- A side stop inside a steel battery case: sideways, the batteries must meet this and never the screws or nuts in the wall.
- Nominal gap from wall to battery: 2.8 mm. A battery may be 1 mm wider.
- Nuts on the wall's inside: 6.3 mm diameter, 1.5 mm high, at z 68.5 above the case's underside. Screw tips end 1.2 mm off the wall.
- Along the case, from its middle: nuts at 0 and ±165 mm on the left, 0 and ±125 mm on the right.
- The left wall is flat only from z 2.4 to 22.8 and from 58.2 to 74.4. The walls are 488 mm long.
- Live tabs lie 11.8 mm from the wall, at z 59 to 65.
- Load: eight batteries of 1.8 kg at 15 g, shared by two stops on one wall.
- 8,000 a year, one part for all places.

The stop must stand above 1.5 mm nuts and stay there under 8 x 1.8 x 9.81 x 15 = 2.1 kN. Rubber would squeeze, so I use hard ABS sheet, 1.6 mm thick: 0.1 mm above the nuts and 0.4 mm above the screw tips. Flame-retardant ABS also insulates the wall beside the live tabs.

A width of 15 mm fits the flat above the left wall's opening and the flat below it. The 470 mm length reaches all the batteries.

Five notches, 12 x 10 mm, clear the nuts of both walls. Their pattern is the same from either end, so one part serves left and right. They open to one long edge and leave a 5 mm web. In the low position they do no harm. A steel-rule die cuts the outline from self-adhesive sheet, with 2 mm radii at all corners.

The model, in build123d:

```python
"""Side strip, its glued face on z = 0 and x = 0 at the middle of the case. The notched edge, at -y, faces up in the case."""

from build123d import *

LENGTH = 500
LEFT_SCREWS = (85, 250, 415)
RIGHT_SCREWS = (125, 250, 375)
PAD_HOLE = 9
STRIP = (470, 15, 1.6)
NOTCH, NOTCHES = (12, 10), sorted({y - LENGTH / 2 for y in LEFT_SCREWS + RIGHT_SCREWS})     # round the nuts of both walls
CORNER_R = 2


def corners(length, width, notches=()):
    """The outline of a die-cut rectangle, with notches in one long edge."""
    x, y, half, deep = length / 2, width / 2, NOTCH[0] / 2, NOTCH[1]
    edge = [(at + dx, dy - y) for at in notches for dx, dy in ((-half, 0), (-half, deep), (half, deep), (half, 0))]
    return [(-x, -y), *edge, (x, -y), (x, y), (-x, y)]


def die_cut(length, width, thickness, holes=(), notches=()):
    with BuildPart() as pad:
        with BuildSketch() as blank:
            Polygon(corners(length, width, notches), align=None)
            fillet(blank.vertices(), CORNER_R)
            if holes:
                with Locations(holes):
                    Circle(PAD_HOLE / 2, mode=Mode.SUBTRACT)
        extrude(amount=thickness)
    return pad.part


result = die_cut(*STRIP, notches=NOTCHES)
```
